This is the uppermost cross member in the front frame of a buffet, above a row of three drawers.

Positions are from the middle of the cabinet:
- It spans 1,190 mm between two upright pilasters, 20 mm thick, whose top ends are level with its upper edge. At least 12 mm of solid wood must remain at those ends, or they may split.
- Two drawer dividers, 40 mm wide and 20 mm thick, come up from below, centred 205 mm to either side. Each ends in a centred tenon 8 mm thick, 32 mm wide and 20 mm long.
- Up to 35 mm of height can be spared above the drawers.
- An adult may lean on the cabinet's edge: 500 N midway over a 370 mm drawer opening.
- The face shows, stained red-brown.

Cherry, 30 mm high and 20 mm thick, sawn and then routed. Even with no help from the top above it, the leaning adult gives 500 x 370 / 4 = 46,250 N·mm on 3,000 mm³, or 15 N/mm². Cherry stands several times that.

The height also leaves room for the dividers. Their mortises are 21 mm deep, so 9 mm of wood remains above. They are cut 0.2 mm oversize for glue, and 3.2 mm reliefs drilled in the corners let the square tenons go home.

At each end a tenon 8 mm thick and 20 mm long enters the pilaster. It isn't centred: the lower shoulder is 4 mm and the upper one 13 mm. That keeps the mortise, with its reliefs, 12.3 mm below the pilaster's end, and leaves a tenon 13 mm wide.

The part in CadQuery (millimetres):

```python
"""Top rail."""

import cadquery as cq

T = 20  # frames, doors and drawer fronts
FIT = 0.2
TENON_T, TENON_L, SHOULDER, END_SHOULDER = 8, 20, 4, 13  # the wide shoulder leaves solid wood at a stile's end
RELIEF_D, RELIEF_IN = 3.2, 1  # drilled in a mortise's corners, so that the square tenon fills it
WIDTH = 1396
PILASTER_W, MUNTIN_W = 103, 40
TOP_RAIL_H = 30
OPENING_W = WIDTH - 2 * PILASTER_W
DRAWERWAY_W = (OPENING_W - 2 * MUNTIN_W) / 3
DRAWER_PITCH = DRAWERWAY_W + MUNTIN_W


def span(size, middle=0):
    return middle - size / 2, middle + size / 2


def tenon_size(member_w, outer):
    """A tenon's width and middle; outer is the member's edge, -1 or 1, that lies at a stile's end."""
    more = END_SHOULDER - SHOULDER
    return member_w - 2 * SHOULDER - abs(outer) * more, -outer * more / 2


def mortises(points, tenon_w):
    slot_l, slot_w = tenon_w + FIT, TENON_T + FIT
    reliefs = [
        (x + dx, y + dy)
        for x, y in points
        for dx in span(slot_l - 2 * RELIEF_IN)
        for dy in span(slot_w - 2 * RELIEF_IN)
    ]
    bottom = cq.Workplane("XY", origin=(0, 0, -width / 2))
    slots = bottom.pushPoints(points).rect(slot_l, slot_w).extrude(TENON_L + 1)
    return slots.union(bottom.pushPoints(reliefs).circle(RELIEF_D / 2).extrude(TENON_L + 1))


length = OPENING_W
width = TOP_RAIL_H
outer = 1
below = span(DRAWER_PITCH)

tenon_w, tenon_z = tenon_size(width, outer)
tenons = cq.Workplane("XY", origin=(0, T / 2, tenon_z)).box(length + 2 * TENON_L, TENON_T, tenon_w)

member = (
    cq.Workplane("XY", origin=(0, T / 2, 0))
    .box(length, T, width)
    .union(tenons)
    .cut(mortises([(x, T / 2) for x in below], MUNTIN_W - 2 * SHOULDER))
)

result = member
```
